- Needed: 1,000 a year, to close the rear of a gripper's air cylinder at up to 6 bar.
- Datum: the cap's rear face, z = 0, held by a DIN 472 ring for a 36 bore.
- Cylinder: 36 across at the ring, narrowing to a 35 H8 seat from z = 1.5 to a shoulder at z = 4.6, then 33 bore. Some end play is wanted, so that the ring always seats.
- Piston: its flat rear face stops on the cap at z = 7, with 362 N.
- Air enters from the side at z = 5.4 to 7 and must reach the piston when it rests on the cap.
- Fixed tube: 7.97 outside, 6 inside, rear end at z = 2; the cap holds and seals it.
- A 5.94 rod slides through the tube and out at the rear.
- Seals to use: O-rings 32.5 × 1.5 and 7.5 × 1.5.

One disc has to seal inside and outside, hold the tube and stop the piston. It is turned from 6061 with the rim, the tube seat and both gasket grooves in one chucking, so the tube stands true to the cylinder. Hard anodising protects the stop face.

The rim is 34.9 across and 4.3 thick, which leaves 0.3 to the shoulder. Air pushes with about 0.6 × π/4 × (35² − 8²) = 547 N towards the ring, so the play never shows in use.

A 20 mm boss rises from the rim to z = 7. It is narrow on purpose: air enters the ring-shaped space around it and acts on the piston from the start.

The tube seat is 8.1 and starts at z = 2. Below it a 6.5 hole lets the rod through and leaves a ledge for the tube's end. Both gasket grooves leave 1.2 mm for the 1.5 cord, which squeezes it about 20%.

The part in build123d (millimetres):

```python
"""Rear cap."""

from build123d import *

EDGE = 0.3  # broken edges
RAMP = 0.5
SEAT = 0.1  # play of anodised spigots and rods; the coats take up half of it
GASKET_GLAND = (1.2, 2)  # depth and width of a gasket's groove: the cord is squeezed 20%
CAP_RING = (36, 1.5, 38, 1.6, 5.4, 3.5, 2.5, 7)
TUBE_D = 8
ROD_CLEAR = 6.5
MOUTH_D = CAP_RING[0]  # wider than the cap's gasket, which passes the circlip groove untouched
CAP_SEAT_D = MOUTH_D - 2 * RAMP
CAP_RIM_H, CAP_H, CAP_BOSS_D, CAP_FLOOR, CAP_TUBE_SEAT = 4.3, 7, 20, 2, 8.1
CAP_GASKET_GROOVE = (CAP_SEAT_D - 2 * GASKET_GLAND[0], 1.5, GASKET_GLAND[1])  # diameter, start, width
TUBE_GASKET_GROOVE = (TUBE_D + 2 * GASKET_GLAND[0], 3.7, GASKET_GLAND[1])
CAP_SKIN = [(CAP_SEAT_D - SEAT, 0), (CAP_SEAT_D - SEAT, CAP_RIM_H, EDGE), (CAP_BOSS_D, CAP_RIM_H), (CAP_BOSS_D, CAP_H, EDGE)]
CAP_BORE = [(ROD_CLEAR, 0, EDGE), (ROD_CLEAR, CAP_FLOOR), (CAP_TUBE_SEAT, CAP_FLOOR), (CAP_TUBE_SEAT, CAP_H, EDGE)]


def half_section(skin, bore):
    """The face that a turned piece is revolved from, with its corners chamfered."""
    corners = [*skin, *reversed(bore)]
    with BuildSketch(mode=Mode.PRIVATE) as section:
        Polygon(*[(corner[0] / 2, corner[1]) for corner in corners], align=None)
        for d, z, size in (corner for corner in corners if len(corner) == 3):
            chamfer(section.vertices().sort_by_distance((d / 2, z, 0))[0], size)
    return Plane.XZ * section.sketch


def groove_section(groove, mouth_d):
    """The face of a square groove that opens at the diameter mouth_d."""
    floor_d, start, width = groove
    with BuildSketch(mode=Mode.PRIVATE) as section:
        with Locations((min(floor_d, mouth_d) / 2, start)):
            Rectangle(abs(floor_d - mouth_d) / 2, width, align=Align.MIN)
    return Plane.XZ * section.sketch


with BuildPart() as cap:
    revolve(half_section(CAP_SKIN, CAP_BORE), Axis.Z)
    revolve(groove_section(CAP_GASKET_GROOVE, CAP_SEAT_D), Axis.Z, mode=Mode.SUBTRACT)
    revolve(groove_section(TUBE_GASKET_GROOVE, TUBE_D), Axis.Z, mode=Mode.SUBTRACT)

result = cap.part
```
